- Leads must cross a robot's lift bay from one steel bulkhead to the other without touching anything that moves.
- The bulkheads' facing sides are 415 mm apart. Each has a window of 260 × 52 mm, through which the leads pass.
- Datum: the windows' lower edge, and a vertical plane through the duct's run.
- Below the edge is a 20 mm bar of bulkhead. It has two 4.5 mm holes, 16 mm to each side of the plane and 12 mm down, with access from the far side only.
- A motor stands 32 mm to one side of the plane, and a moving ram 52 mm to the other. Electrical units reach up to 24 mm below the edge.
- It goes in last, through the rear window.
- The leads have to be tied down. 300 a year.

The leads need a floor and two sides, so this is an open trough. It is 56 mm wide and 14 mm high, which leaves 4 mm to the motor. The sides also stiffen it over the 394 mm that they run.

At each end the floor folds down into a flange 48 mm wide, which lies against the bulkhead's bar. The floor's upper face comes 2 mm above the window's edge, so leads do not rub on the cut steel.

The screws come from the far side, and no hand can hold a nut on the near one, so the flanges have 5.4 mm holes for pressed-in M4 nuts. Eight slots in the floor take cable ties.

It is 2 mm galvanised sheet, laser-cut and folded, and needs no paint. The whole piece is 33 mm high and slides in through the 52 mm window.

It measures 414 mm over the flanges, 1 mm less than the gap. At the full 415 mm it would have no play, and paint or a bulkhead welded slightly out of place would keep it from going down between the bars. The bars are slender, and the screws draw them in by the half millimetre that is left at each end.

The part in build123d (millimetres):

```python
"""Duct. It carries the leads from one bulkhead to the other.

The windows' lower edge lies at z = 204 and the vertical plane at x = 0; the bulkheads' facing sides are at y = -206 and y = 209.
"""

import math
from build123d import *

SIDES = (-1, 1)
FRONT, REAR = -1, 1
SHEET = 2
PLATE = 4
CLINCH = {3: (4.2, 6.3, 1.5), 4: (5.4, 7.9, 2), 6: (8.7, 11, 4)}  # self-clinching nuts: hole, diameter and height
BULKHEAD_Y = {FRONT: -208, REAR: 211}
DUCT_W = 56
DUCT_Z = 204
DUCT_SCREW_Z = 192
DUCT_PLAY = 1  # in length, to go down between the painted bulkheads; the screws take it up
Y = Vector(0, 1, 0)
Z = Vector(0, 0, 1)
LOW = (Align.CENTER, Align.CENTER, Align.MIN)
CUT = Mode.SUBTRACT


def aim(at, way):
    return Location(Plane(origin=at, z_dir=way))


def rounded(corners):
    """A face through corners (u, v) or (u, v, radius)."""
    points = [Vector(*c[:2]) for c in corners]
    ends, arcs = [], []
    for k, (p, corner) in enumerate(zip(points, corners)):
        r = corner[2] if len(corner) > 2 else 0
        a, b = (points[k - 1] - p).normalized(), (points[(k + 1) % len(points)] - p).normalized()
        half = math.radians(a.get_angle(b)) / 2
        ends.append((p + a * r / math.tan(half), p + b * r / math.tan(half)))
        arcs.append([Edge.make_three_point_arc(ends[k][0], p + (a + b).normalized() * (r / math.sin(half) - r), ends[k][1])] if r else [])
    edges = []
    for k, arc in enumerate(arcs):
        start, end = ends[k][1], ends[(k + 1) % len(ends)][0]
        edges += arc + ([Edge.make_line(start, end)] if (end - start).length > 1e-6 else [])
    face = Face(Wire(edges))
    return face if face.normal_at().Z > 0 else -face


def beside(path, t):
    """The path moved t to its left, with the radii that go with it."""
    points = [Vector(*c[:2]) for c in path]
    ways = [(b - a).normalized() for a, b in zip(points, points[1:])]
    out = []
    for p, corner, a, b in zip(points, path, [ways[0], *ways], [*ways, ways[-1]]):
        q = p + Z.cross(a + b) * t / (1 + a.dot(b))
        out.append((q.X, q.Y, corner[2] - t * math.copysign(1, a.cross(b).Z) if len(corner) > 2 else 0))
    return out


def strip(path, t):
    """Section of a bent sheet: the metal lies left of the path, whose corners carry the radius of that face."""
    return rounded([*path, *beside(path, t)[::-1]])


def pegs(spots, way, d, length, mode=Mode.ADD):
    with Locations(*[aim(s, way) for s in spots]):
        Cylinder(d / 2, length, align=LOW, mode=mode)


def channel(half_w, base, tip, t, r):
    """U section with outside width 2 * half_w, from its back at base to the legs' ends at tip."""
    s = 1 if tip > base else -1
    return strip([(-s * half_w, tip), (-s * half_w, base, r + t), (s * half_w, base, r + t), (s * half_w, tip)], t)


front, rear = BULKHEAD_Y[FRONT] + (PLATE + DUCT_PLAY) / 2, BULKHEAD_Y[REAR] - (PLATE + DUCT_PLAY) / 2
with BuildPart() as duct:
    extrude(Plane.YZ * strip([(rear, DUCT_SCREW_Z - 7), (rear, DUCT_Z + SHEET, 2 * SHEET), (front, DUCT_Z + SHEET, 2 * SHEET), (front, DUCT_SCREW_Z - 7)], SHEET), DUCT_W / 2 - 2 * SHEET, both=True)
    extrude(Plane.XZ.offset(10 - rear) * channel(DUCT_W / 2, DUCT_Z, DUCT_Z + 14, SHEET, SHEET), rear - front - 20)
    pegs([(s * 16, front, DUCT_SCREW_Z) for s in SIDES], Y, CLINCH[4][0], rear - front, CUT)
    with BuildSketch(Plane.XY.offset(DUCT_Z)):  # slots for cable ties
        with Locations((0, (front + rear) / 2)):
            with GridLocations(24, 110, 2, 4):
                SlotOverall(10, 3, rotation=90)
    extrude(amount=SHEET, mode=CUT)

result = duct.part
```
